- **What it does:** carries four half rings of a ring binder and snaps them open and shut. Two identical plates, one turned half round, lie edge to edge under a sprung housing.
- **Housing:** its rims stand 25.03 mm apart inside when free and have 0.8 mm inside radius. They should be spread about 0.4 mm with the plates shut, and 0.15 to 0.2 mm more with them flat. They must not be spread directly at the ring notches or beyond the end rings.
- **Travel:** the inner edges meet 7° below flat when shut and 10° above when open. Neither may ride over the other. When shut, only the ring tips may bear.
- **Rings:** at ±40 and ±120 mm from the middle, 3.1 mm inboard of the rocking axis. Each has a tenon 2.6 mm across two flats and 4 mm the other way, staked underneath.
- **Load:** 40 N at one ring tip, 23.7 mm above the axis. It must bring the other three rings along.
- **Quantity:** 100,000 a year.

Width sets the snap. At 12.8 mm with 0.6 mm edge radii, a pair measures 25.60 mm flat and 25.43 mm at 7°. The rims are thus spread 0.40 mm shut and 0.17 mm more at dead centre.

- **Material.** C45 strip, 1.2 mm thick, stamped in a progressive die and nickel-plated. Torsional stiffness goes with the cube of thickness, and a 1.0 mm plate would have only 58% of it to bring the far rings along.
- **Edges.** Both are coined round, so they rock cleanly and butt on one line.
- **Recesses.** The outer edge is cut back 0.6 mm over 24 mm at each ring, and so to the plate's ends. It doesn't press on the notches or the housing's ends.
- **Tabs.** Four, each 6 mm wide, rise at 30° over the other plate's edge. They are offset so that identical plates interleave with 0.2 mm between tabs. Shut, they clear that edge by 0.07 mm.
- **Holes.** Flats 2.66 mm apart stop the rings from twisting.

The part in CadQuery (millimetres):

```python
"""Hinge plate."""

from math import cos, radians, sin
import cadquery as cq

RING_PITCH = 80
RING_COUNT = 4
PLATE_L, PLATE_W = 260, 12.8
PLATE_T = 1.2  # stiff enough for an end ring to take the other three along
STAKE_X = -3.1  # from the axis of the outer edge
TAB_W, TAB_L, TAB_R, TAB_ANGLE = 6, 2.1, 2, 30  # reaches over the other plate's edge
TAB_ROOT = 2.9  # from the inner edge; the tabs stay clear when shut, so that only the ring tips bear
TAB_PAIRS = [20, 100]  # from the middle; a tab of each plate, side by side, keeps the ring tips in line
TAB_PLAY = 0.2
RELIEF_W = 1.5  # beside the tabs
RECESS_L = 24  # the round outer edge is left off at each ring, so that the notches and the stiff ends aren't spread
COLLAR_D = 4
TENON_W = 2.6  # across two flats, so that the ring cannot twist
TENON_PLAY = 0.06  # in its hole, until staking swells it

RING_YS = [RING_PITCH * (k - (RING_COUNT - 1) / 2) for k in range(RING_COUNT)]
EDGE_R = PLATE_T / 2
INNER_EDGE = EDGE_R - PLATE_W
TAB_START = (INNER_EDGE + TAB_ROOT, PLATE_T / 2)
TAB_YS = sorted(s * y + side * (TAB_W + TAB_PLAY) / 2 for y, side in zip(TAB_PAIRS, (1, -1)) for s in (1, -1))


def tab_point(radius, angle, length=0):
    """A point of the tab's section: round the bend by an angle, then straight on by a length."""
    a = radians(angle)
    return (
        TAB_START[0] - radius * sin(a) - length * cos(a),
        TAB_START[1] + TAB_R - radius * cos(a) + length * sin(a),
    )


plate = (
    cq.Workplane("XZ")
    .center(INNER_EDGE + PLATE_W / 2, 0)
    .slot2D(PLATE_W, PLATE_T)
    .extrude(PLATE_L / 2, both=True)
)

tenon_holes = (
    cq.Workplane("XY")
    .pushPoints([(STAKE_X, y) for y in RING_YS])
    .circle((COLLAR_D + TENON_PLAY) / 2)
    .extrude(PLATE_T, both=True)
    .intersect(cq.Workplane("XY").box(TENON_W + TENON_PLAY, PLATE_L, 2 * PLATE_T).translate((STAKE_X, 0, 0)))
)
recesses = (
    cq.Workplane("XY")
    .pushPoints([(PLATE_T, y) for y in RING_YS])
    .slot2D(RECESS_L, 2 * PLATE_T, 90)
    .extrude(PLATE_T, both=True)
)
tab_gaps = (
    cq.Workplane("XY")
    .pushPoints([(INNER_EDGE, y) for y in TAB_YS])
    .rect(2 * TAB_ROOT, TAB_W)
    .extrude(PLATE_T, both=True)
)
reliefs = (
    cq.Workplane("XY")
    .pushPoints([(INNER_EDGE, y + s * (TAB_W + RELIEF_W) / 2) for y in TAB_YS for s in (-1, 1)])
    .slot2D(2 * (TAB_ROOT + RELIEF_W), RELIEF_W)
    .extrude(PLATE_T, both=True)
)
plate = plate.cut(tenon_holes).cut(recesses).cut(tab_gaps).cut(reliefs)

outer_r = TAB_R + PLATE_T
tab = (
    cq.Workplane("XZ")
    .moveTo(*TAB_START)
    .threePointArc(tab_point(TAB_R, TAB_ANGLE / 2), tab_point(TAB_R, TAB_ANGLE))
    .lineTo(*tab_point(TAB_R, TAB_ANGLE, TAB_L))
    .lineTo(*tab_point(outer_r, TAB_ANGLE, TAB_L))
    .lineTo(*tab_point(outer_r, TAB_ANGLE))
    .threePointArc(tab_point(outer_r, TAB_ANGLE / 2), tab_point(outer_r, 0))
    .close()
    .extrude(TAB_W / 2, both=True)
)
for y in TAB_YS:
    plate = plate.union(tab.translate((0, y, 0)))

result = plate
```
